If a cylinder's rod bends, its aluminium piston, 31.5 mm across, must not scrape the anodised 32 H11 bore. This guide sits in the piston's groove, 4.2 mm wide with a 29 mm floor, and has to touch the bore first, yet run free when the rod is straight. It goes on over the 31.5 mm piston by hand and travels at up to 800 mm/s on a film of grease. 10,000 a year.

Acetal slides well on an anodised bore with little grease, and is springy enough to be opened by hand. Injection moulding gives the finished ring, gated opposite its gap so that the two flows never meet in a weld line.

The outside is 31.75 mm. That leaves 0.125 mm to the bore all round, half of the metal's 0.25 mm, so the ring touches first but doesn't drag on a straight rod.

Its bore matches the 29 mm groove floor, which backs it up when it is loaded. The wall is just under 1.4 mm. At 4 mm wide it has 0.2 mm of side play in the groove.

A 1.5 mm gap splits the ring. To pass over the piston, the gap opens by about π × (31.5 − 29) = 8 mm for a moment and springs back. It also leaves room for the plastic to grow when warm.

CAD program (FreeCAD, mm):

```python
"""Wear ring."""

import math

import FreeCAD as App
import Part
from FreeCAD import Vector

BORE = 32
BAND_BORE = 29
BAND_D, BAND_W, BAND_GAP = BORE - 0.25, 4, 1.5

ro, ri = BAND_D / 2, BAND_BORE / 2
y = BAND_GAP / 2
z = -BAND_W / 2
xo = -math.sqrt(ro**2 - y**2)
xi = -math.sqrt(ri**2 - y**2)

# Split ring, with the gap on the -X side
outer = Part.Arc(Vector(xo, -y, z), Vector(ro, 0, z), Vector(xo, y, z))
inner = Part.Arc(Vector(xi, y, z), Vector(ri, 0, z), Vector(xi, -y, z))
profile = Part.Wire([
    outer.toShape(),
    Part.LineSegment(Vector(xo, y, z), Vector(xi, y, z)).toShape(),
    inner.toShape(),
    Part.LineSegment(Vector(xi, -y, z), Vector(xo, -y, z)).toShape(),
])
band = Part.Face(profile).extrude(Vector(0, 0, BAND_W))

result = band
Part.show(result)
```
